The battery case on each side of a helicopter is open at the back. Close it off with a cap, 40 a year, one design for port and starboard.

The case stands on a sheet tray. Take the tray's floor as zero height and its rear edge as zero length. The tray is 132 mm wide between two upright lips, with 2 mm radii where they meet the floor. It has two 3.4 mm holes, 13 mm from the rear edge and 40 mm to each side of the middle, reached from below. The case begins at 28 mm; it is 130 mm wide and 142 mm high, and lifts off upwards when the battery is changed.

Expect rotor wash, wet grass and knocks in the van, but no real load. Keep it light and smooth.

The case must lift out freely, so the cap doesn't hook over it. It stops at 27 mm, 1 mm short of the case, and stays on the tray.

It is a shallow nylon box, open towards the case, with walls of 1.5 mm that thin to 1.1 mm along the rounded rear edges, still enough to sinter. At 40 a year, sintering needs no mould and gives the walls and screw bosses in one piece. It is 130 mm wide, which leaves 1 mm beside each lip. The lower corners have a 3 mm radius and so clear the tray's 2 mm bends. At 142 mm high it covers the case's opening, and its top is flush with the case's. If it stood 4 mm higher, its wall would leave a mouth 2.5 mm high, which would face forward over the case's top and scoop in air and rain. The upper corners are rounded to 9 mm and the rear edges to 2.5 mm, to shed knocks and air.

Two bosses, 10 mm across and 10 mm high, stand over the tray's holes and take tapping screws from below in 2.2 mm bores. The cap is symmetrical, so one shape fits both sides. It is filled, sanded and painted.

The model, in CadQuery:

```python
"""Pack cap. Built about the tray's middle plane, with X toward the case and Z up.

The tray's rear edge is at x = -310 and the top of its floor at z = 336.
"""

import cadquery as cq

PACK_WIDTH = 130
PACK_TOP = 478
TRAY_Z = 335
TRAY_T = 1
PACK_CAP_X, PACK_CAP_SCREWS = (-310, -283), [(-297, -40), (-297, 40)]

(x0, x1), low, high = PACK_CAP_X, TRAY_Z + TRAY_T, PACK_TOP  # flush with the case

part = (
    cq.Workplane("XY", origin=(x0, 0, low))
    .box(x1 - x0, PACK_WIDTH, high - low, centered=(False, True, False))
    .edges("|X and <Z")
    .fillet(3)
    .edges("|X and >Z")
    .fillet(9)
    .faces("<X")
    .edges()
    .fillet(2.5)
)

cavity = (
    cq.Workplane("XY", origin=(x0 + 1.5, 0, low + 1.5))
    .box(x1 - x0, PACK_WIDTH - 3, high - low - 3, centered=(False, True, False))
    .edges("|X")
    .fillet(7.5)
)

screws = cq.Workplane("XY", origin=(0, 0, low)).pushPoints(PACK_CAP_SCREWS)
bosses = screws.circle(10 / 2).extrude(10)
holes = screws.circle(2.2 / 2).extrude(10)

result = part.cut(cavity).union(bosses).cut(holes)
```
